Behind a spare cable port in an alternator's terminal box lie live 400 V bars. The port must be shut so that nobody can open it from outside.

- Datum: centre of the port, on the wall's outer face.
- Wall: upright steel sheet, 3 thick; port 98 across.
- Two holes of 6.6 in the wall, level with the centre, 57 to each side. They can be reached from inside the box, under its screwed lid.
- Room: the nearest edge of the wall is 79 away; outward it is free.
- Load: a knock or a foot.
- Plant room air, with some vibration.
- Quantity: 60 a year.

To keep the cover shut from outside, its screws come from inside and end in blind threads. The outer face then shows nothing to undo.

That sets the rim. An M6 thread 12 deep, with room for the tap and the drill's point, needs about 17 mm. I make the rim 22 high, which leaves over 5 mm of solid metal in front of each hole. It is 16 wide, from 98 to 130 across, and the threads sit in its middle, 57 from the centre.

Over the port itself no such depth is needed, so the middle is turned out from the front down to a floor of 3, as thick as the wall. The cover overlaps the port by 16 all round.

At 60 a year it is turned from 6061 aluminium bar, drilled and tapped from the back, and painted.

CAD program (FreeCAD, mm):

```python
"""Port cover. Shuts the spare cable port. Its screws are inside the box, under the screwed lid."""

import FreeCAD as App
import Part
from FreeCAD import Vector

BOX_PORT_D = 98
PORT_COVER_D = 130
PORT_COVER_H = 22
PORT_COVER_FLOOR = 3
PORT_COVER_SCREWS, PORT_COVER_THREAD = [(s * (BOX_PORT_D + PORT_COVER_D) / 4, 0) for s in (-1, 1)], (6, 12)
X = Vector(1, 0, 0)


def blind(part, way, d, depth, *mouths):
    """Tapped holes into the part along way; the drill goes three pitches deeper."""
    pitch = PITCH[d]
    r, end = (d - pitch) / 2, depth + 3 * pitch
    for mouth in mouths:
        part = part.cut(Part.makeCylinder(d / 2, depth, mouth, way))
        part = part.cut(Part.makeCylinder(r, end, mouth, way))
        part = part.cut(Part.makeCone(r, 0, 0.6 * r, mouth + way * end, way))
    return part


PITCH = {6: 1, 8: 1.25, 10: 1.5, 12: 1.75, 16: 2, 20: 2.5}

r, bore = PORT_COVER_D / 2, BOX_PORT_D / 2
part = Part.makeCylinder(r, PORT_COVER_H, Vector(0, 0, 0), X)
rim = [e for e in part.Edges if abs(e.CenterOfMass.x - PORT_COVER_H) < 0.001]
part = part.makeFillet(4, rim)
part = part.cut(Part.makeCylinder(bore, PORT_COVER_H, Vector(PORT_COVER_FLOOR, 0, 0), X))
part = blind(part, X, *PORT_COVER_THREAD, *[Vector(0, y, z) for y, z in PORT_COVER_SCREWS])

result = part
Part.show(result)
```
